On the moving gantry of a laser cutter, a 0.4 kg mirror unit has to be held at beam height and set by hand during alignment. Take as datum the point where the beam meets the mirror. The gantry's end plate lies 98 mm below it, with two M5 threads 26 mm apart across the incoming beam and 24 mm beyond the datum along it. The mirror's shelf offers an upright face 3 mm beyond the datum, with two M5 nuts 48 mm below the beam and 22 mm apart. The mirror must shift 4 mm either way in height and along the incoming beam. The gantry accelerates at up to 50 m/s². Yearly need: 300.

Two flat faces at right angles, each with two screws, call for an angle bracket, here with a rib in its corner. Both pieces are laser cut from 3 mm S235. The bracket is folded once, the rib is welded in, and the whole is powder coated.

The upright reaches from 34 mm below the beam down to the end plate, behind the shelf's face. The foot runs 32 mm away from the shelf, so its screws stay reachable from above. Both are 44 mm wide.

All four holes are slots, 13.5 × 5.5 mm, which give M5 screws the 4 mm either way. Those in the upright stand vertically; those in the foot lie along the incoming beam. Each direction can then be set without loosening the other.

At 50 m/s² the mirror pushes with 0.4 × 50 = 20 N, 95 mm above the foot: 1,900 N·mm. Even without the rib, the 33 mm of metal across the slotted foot has a section modulus of 49.5 mm³, so the stress stays within 38 MPa.

The steel bears that easily, but a mirror must not lean either. The 47 mm of upright between foot and nuts carry 20 × (95 + 48)/2 = 1,430 N·mm on average. As plain plate, with I = 44 × 3³/12 = 99 mm⁴, they would bend by 1,430 × 47/(210,000 × 99) = 3.2 mrad. The beam would tilt as much and land 4.6 mm off at the head, which is up to 1.45 m away and has a 16 mm bore. So a 3 mm rib is welded in the corner midway between the screws, 28 mm deep at the foot and 10 mm deep at its top, 40 mm below the beam. Even across the slots at the height of the nuts, I is then 2,200 mm⁴. The upright bends by at most 1,430 × 47/(210,000 × 2,200) = 0.15 mrad, which moves the beam by 0.2 mm at the head. The rib reaches past the foot's screws, so it stiffens the foot as well.

The part in CadQuery (millimetres):

```python
"""Second stand. The origin is where the beam meets the mirror; x points back against the incoming beam, y down and z across."""

import cadquery as cq

CLEAR = {3: 3.4, 4: 4.5, 5: 5.5, 6: 6.6, 8: 9}  # clearance holes
BRACKET = 3
PLATE = 8
TUBE = 40
SEAM = 775
BLOCK_HIGH = 28
SEAT_THICK = 6
BEARER_TOP = SEAM + TUBE
Y_RAIL_Z = BEARER_TOP + SEAT_THICK
END_PLATE_Z = Y_RAIL_Z + BLOCK_HIGH
GANTRY_Z = END_PLATE_Z + PLATE
BEAM_Z = 955
STAND_WEB, STAND_WIDE, STAND_SET = -6, 44, 4  # slots shift each mirror by STAND_SET either way, along its beam and in height
RIB_FOOT, RIB_TIP, RIB_TOP = 28, 10, 40  # the rib's depth at the foot and at its top, and how far its top lies under the beam


def about(middle, size):
    return middle - size / 2, middle + size / 2


high = BEAM_Z - GANTRY_Z
foot, long = high - BRACKET, CLEAR[5] + 2 * STAND_SET
back, tip = STAND_WEB + BRACKET, STAND_WEB - 32
bend_x, bend_y = STAND_WEB - BRACKET, foot - BRACKET  # centre of the bend, at an inside radius of BRACKET

feet = [(-24, z) for z in about(0, 26)]
HEIGHT_SCREWS = [(48, z) for z in about(0, 22)]

nick = BRACKET + 1  # keeps the rib clear of the bend
rib = [(STAND_WEB - nick, foot), (STAND_WEB - RIB_FOOT, foot), (STAND_WEB - RIB_TIP, RIB_TOP), (STAND_WEB, RIB_TOP), (STAND_WEB, foot - nick)]

bracket = (
    cq.Workplane("XY")
    .moveTo(STAND_WEB, 34)
    .lineTo(STAND_WEB, bend_y)
    .tangentArcPoint((bend_x, foot), relative=False)
    .lineTo(tip, foot)
    .lineTo(tip, high)
    .lineTo(bend_x, high)
    .tangentArcPoint((back, bend_y), relative=False)
    .lineTo(back, 34)
    .close()
    .extrude(STAND_WIDE / 2, both=True)
)

# welded in, midway between the screws
bracket = bracket.union(cq.Workplane("XY").polyline(rib).close().extrude(BRACKET / 2, both=True))

height_slots = (
    cq.Workplane("YZ", origin=(STAND_WEB, 0, 0))
    .pushPoints(HEIGHT_SCREWS)
    .slot2D(long, CLEAR[5])
    .extrude(BRACKET)
)
foot_slots = (
    cq.Workplane("XZ", origin=(0, foot, 0))
    .pushPoints(feet)
    .slot2D(long, CLEAR[5])
    .extrude(-BRACKET)
)

result = bracket.cut(height_slots).cut(foot_slots)
```
